Inside a plasma gantry's beam, the carriage hangs on two rails. Your part ties together the two bearing blocks on the upper rail and carries the pivot of the carriage's drive.

Origin: the middle between the blocks, on the rail's centre line; x right, z up, seen from the front. The blocks' front faces are flat, 44 high, centred at x ±46; each has four M5 threads, 6 deep, at ±18 by ±16 from its centre. Side plates close the carriage at x ±77. Each is held by an M6 screw at z 1 and located by a 3 mm pin at z −8, both 6 mm in front of the blocks. The beam's flange is 24 above the origin.

The pivot stands on the front face at x 46, z −11. Its foot is 22 across, and an M8 bolt at 20 N m reaches 11.4 mm past the foot. The drive tilts it with up to 20 N m. Clean, dry. 500 a year.

The pivot's M8 bolt settles the thickness: it reaches 11.4 mm in, so a 12 mm bar gives it full thread, 1.4 diameters in aluminium, without touching the block behind. At 20 N m the bolt pulls with about 12 kN. The foot is a ring, 22 mm across with an 8.2 mm bore, and its edge starts to lift when the tilt passes the pull times (11² + 4.1²) / (4 × 11) = 3.1 mm, about 37 N m. A tilt of 20 N m takes up about 6.4 kN of the pull, so the foot stays seated.

The bar is 154 × 44 × 12, milled from 6061 plate so that both block seats lie in one plane, and anodised. It is as high as the blocks and stays 2 mm under the beam's flange.

Eight M5 screws hold the blocks. Their heads are sunk 5.4 mm, so the front stays flat and the pivot's foot can stand between them, almost 3 mm from the nearest counterbore.

Each end has an M6 thread 12 deep and a reamed 3 mm hole 6 deep, in the middle of the thickness. The pins set the side plates' height, and the screws only clamp. The ends are drilled in a jig.

The part in CadQuery (millimetres):

```python
"""Upper bar. x and z count from the brief's origin; y = 0 is the bar's front face, and the blocks lie against its back at y = 12."""

import cadquery as cq

BEAM_Z0 = 110
BEAM_Z1 = 282
BEAM_MID = (BEAM_Z0 + BEAM_Z1) / 2
BLOCK_W = 44
BLOCK_HOLES = [(a * 18, b * 16) for a in (-1, 1) for b in (-1, 1)]
RAIL_SPREAD, X_BLOCK_SPREAD = 59, 46
BAR_HALF = 77
BAR_T = 12
CHEEK_SCREW_Z = 60
CHEEK_DOWEL_Z = 51
X_PINION_AT = (-25, 208.6)
PITCH = {6: 1}
CLEAR = {5: 5.5}
COUNTERBORE = {5: (9.5, 5.4)}
LEAD_IN = 0.5
UP = (0, 0, 1)
SIDES = (-1, 1)
PIVOT = (71, 35.4)

level = BEAM_MID + RAIL_SPREAD
x, z = X_PINION_AT[0] + PIVOT[0], X_PINION_AT[1] + PIVOT[1]

bar = (
    cq.Workplane("XZ")
    .rect(2 * BAR_HALF, BLOCK_W)
    .extrude(-BAR_T)
    .pushPoints([(s * X_BLOCK_SPREAD + a, b) for s in SIDES for a, b in BLOCK_HOLES])
    .cboreHole(CLEAR[5], *COUNTERBORE[5])
    .pushPoints([(x, z - level)])
    .hole(8)
)

for s in SIDES:
    end = cq.Workplane(cq.Plane(origin=(s * BAR_HALF, BAR_T / 2, 0), xDir=UP, normal=(s, 0, 0)))
    bar = (
        bar.copyWorkplane(end)
        # Blind threads, drilled three pitches deeper.
        .pushPoints([(CHEEK_SCREW_Z - RAIL_SPREAD, 0)])
        .cboreHole(6 - PITCH[6], 6, 12, depth=12 + 3 * PITCH[6])
        # Reamed or bored holes with a lead-in.
        .pushPoints([(CHEEK_DOWEL_Z - RAIL_SPREAD, 0)])
        .cskHole(3, 3 + 2 * LEAD_IN, 90, depth=6)
    )

result = bar
```
